In a car fuse block, this piece takes 60 A from one fuse and hands it to an amplifier cable. Datum: underside, below the clamp screw; x towards the cable, z up.

- Cable: 8.4 to 21 mm², strands up to 7 across, axis at y 0, z 7.5, entry face at x 12.35. Tugs reach 100 N.
- Clamp screw, bought: M8 x 1 x 12, dog point 5.5 x 2, on the z axis, tightened to 4 N·m. It must be able to reach the bottom of the cable's room.
- Fuse tab: 11.5 wide, ending at x -10.5, held by an M5 screw at x -16.5, y 0.25, z 6.4. The seat leans 15° towards -y. The fuse's housing begins at x -23.25.
- One 2.9 mm tapping screw rises 5 from the underside at x -8.5, y 1.5.
- Stops in the tray stand at y ±5.95.
- Quantity: 100,000 a year.

The block is zinc, die-cast with a single slide for the cable bore, then drilled, tapped and plated. It is 11.5 mm wide, which leaves 0.2 mm to the stops on each side; they take the 4 N·m from the key.

The bore is 8 mm at its chamfered mouth and tapers to 7.4 mm, so 7 mm strands still run almost to its end, 6 mm past the screw. A 0.5 mm pad on top brings the threaded wall above the bore to 5.2 mm. The thread stops 1.6 mm above the flat that the tap drill leaves at the bore's floor, and the dog is 2 mm long, so the screw can close right down on a thin cable.

The shelf drops below the 16 mm body to form the leaning seat and ends at x -22.5, clear of the fuse's housing. Its root keeps about 60 mm² beside the cast screw hole: 60 A / 60 mm² = 1 A/mm².

CAD program (CadQuery, mm):

```python
"""Near output block."""

from math import cos, radians, sin, tan
import cadquery as cq

DRAFT = 1
NEAR = -1
BASE_L = 92.5
BASE_H = 13.5
BLOCK_Z = 6
IN_H = 16.5
OUT_X, OUT_Y, OUT_L, OUT_W, OUT_H, OUT_EDGE = 31.5, 7.5, 18.5, 11.5, 16, 0.7
OUT_COLLAR_D, OUT_BORE_D = 10.8, 8  # pillar terminal for 8 to 4 AWG
BORE_PAST = 6  # the bore ends past the set screw's axis
OUT_ANVIL_Z = 3.9
TAP_CLEAR = 1.6  # from the anvil up to the thread's end
PAD_L, PAD_W, PAD_H = 15, 9, 0.5
COLLAR_BACK, COLLAR_L = 2.4, 5  # from the outside of the base to a collar's face, and from there into the block
MOUTH_CHAMFER, ROOT_R = 1, 0.8
FIXING_X, FIXING_Y = 23, 6  # off the outputs' centres, so that the two can't be swapped
FIXING_PILOT_D = 2.6
FIXING_DEPTH = 5.6
FIXING_LEAD = 0.3
BORE_Z = BASE_H - BLOCK_Z
FUSE_PITCH, SHELF_GAP = 30, 18
SEAT_Y, SEAT_Z, LEAN = 7.25, 12.4, 15
OUT_STUD = cq.Plane(
    origin=(FUSE_PITCH / 2 - OUT_X, NEAR * (SEAT_Y - OUT_Y), SEAT_Z - BLOCK_Z),
    xDir=(1, 0, 0),
    normal=(0, NEAR * sin(radians(LEAN)), cos(radians(LEAN))),
)
OUT_SET_D = 8
OUT_SET_PITCH = 1
OUT_TAP_DRILL = OUT_SET_D - OUT_SET_PITCH
FUSE_SCREW_D = 5
OUT_MOUTH_X = BASE_L / 2 - COLLAR_BACK - OUT_X
SHELF_END = SHELF_GAP / 2 - OUT_X


def drafted(length, width, radius, z0, z1, x=0, angle=DRAFT):
    """A rounded prism from z0 to z1 that has its full size at z0 and narrows toward z1."""
    plan = cq.Sketch().rect(length, width).vertices().fillet(radius)
    return cq.Workplane("XY", origin=(x, 0, z0)).placeSketch(plan).extrude(z1 - z0, taper=angle)


def cable_bore():
    """A cast cable bore with its chamfered mouth."""
    radius, depth = OUT_BORE_D / 2, OUT_MOUTH_X + BORE_PAST
    return (
        cq.Workplane("XZ", origin=(OUT_MOUTH_X, 0, BORE_Z))
        .polyline([
            (0, 0),
            (0, radius + MOUTH_CHAMFER),
            (-MOUTH_CHAMFER, radius),
            (-depth, radius - depth * tan(radians(DRAFT))),
            (-depth, 0),
        ])
        .close()
        .revolve(360, (0, 0), (1, 0))
        .faces("<X").edges().fillet(ROOT_R)
    )


def collar():
    return cq.Workplane(obj=cq.Solid.makeCone(
        OUT_COLLAR_D / 2, OUT_COLLAR_D / 2 + COLLAR_L * tan(radians(DRAFT)), COLLAR_L,
        pnt=cq.Vector(OUT_MOUTH_X, 0, BORE_Z), dir=cq.Vector(-1, 0, 0),
    ))


def fixing_pilot():
    """The cast hole, with its lead-in, in which a block screw forms its thread."""
    radius = FIXING_PILOT_D / 2
    pilot = cq.Solid.makeCone(radius, radius - FIXING_DEPTH * tan(radians(DRAFT)), FIXING_DEPTH)
    lead = cq.Solid.makeCone(radius + FIXING_LEAD, radius - FIXING_LEAD, 2 * FIXING_LEAD)
    return cq.Workplane(obj=pilot).union(cq.Workplane(obj=lead))


def stepped():
    """The block's tall body and its low shelf, which reaches to x = SHELF_END and carries the fuse seat."""
    wall_x = -OUT_L / 2
    step = (
        cq.Workplane("XZ")
        .polyline([
            (SHELF_END + wall_x, 0),
            (wall_x, 0),
            (wall_x + 2 * OUT_H * tan(radians(DRAFT)), 2 * OUT_H),
            (SHELF_END + wall_x, 2 * OUT_H),
        ])
        .close()
        .extrude(OUT_W, both=True)
        .intersect(cq.Workplane(OUT_STUD).box(BASE_L, BASE_L, BASE_L, centered=(True, True, False)))
        .faces(">X").edges("<Z").fillet(ROOT_R)
    )
    block = drafted(
        OUT_L / 2 - SHELF_END, OUT_W, OUT_EDGE + ROOT_R, 0, OUT_H, x=SHELF_END / 2 + OUT_L / 4
    ).cut(step)
    wall = block.faces(cq.selectors.NearestToPointSelector((wall_x, 0, 0.75 * OUT_H)))
    uprights = wall.edges("<Y or >Y")
    ridge = block.faces("<X").edges(">Z")
    return block.faces(">Z").edges().add(uprights).add(ridge).fillet(OUT_EDGE)


def output_casting():
    """Its origin lies on the underside, under the set screw."""
    return (
        stepped()
        .union(drafted(PAD_L, PAD_W, 0.5, OUT_H, OUT_H + PAD_H, angle=10))
        .union(collar())
        .cut(cable_bore())
        .cut(fixing_pilot().translate((FIXING_X - OUT_X, NEAR * (FIXING_Y - OUT_Y), 0)))
    )


block = output_casting()
for diameter, z in ((OUT_SET_D, OUT_ANVIL_Z + TAP_CLEAR), (OUT_TAP_DRILL, OUT_ANVIL_Z)):
    block = block.cut(cq.Workplane("XY", origin=(0, 0, z)).circle(diameter / 2).extrude(IN_H))

result = block.cut(cq.Workplane(OUT_STUD).circle(FUSE_SCREW_D / 2).extrude(2 * OUT_H, both=True))
```
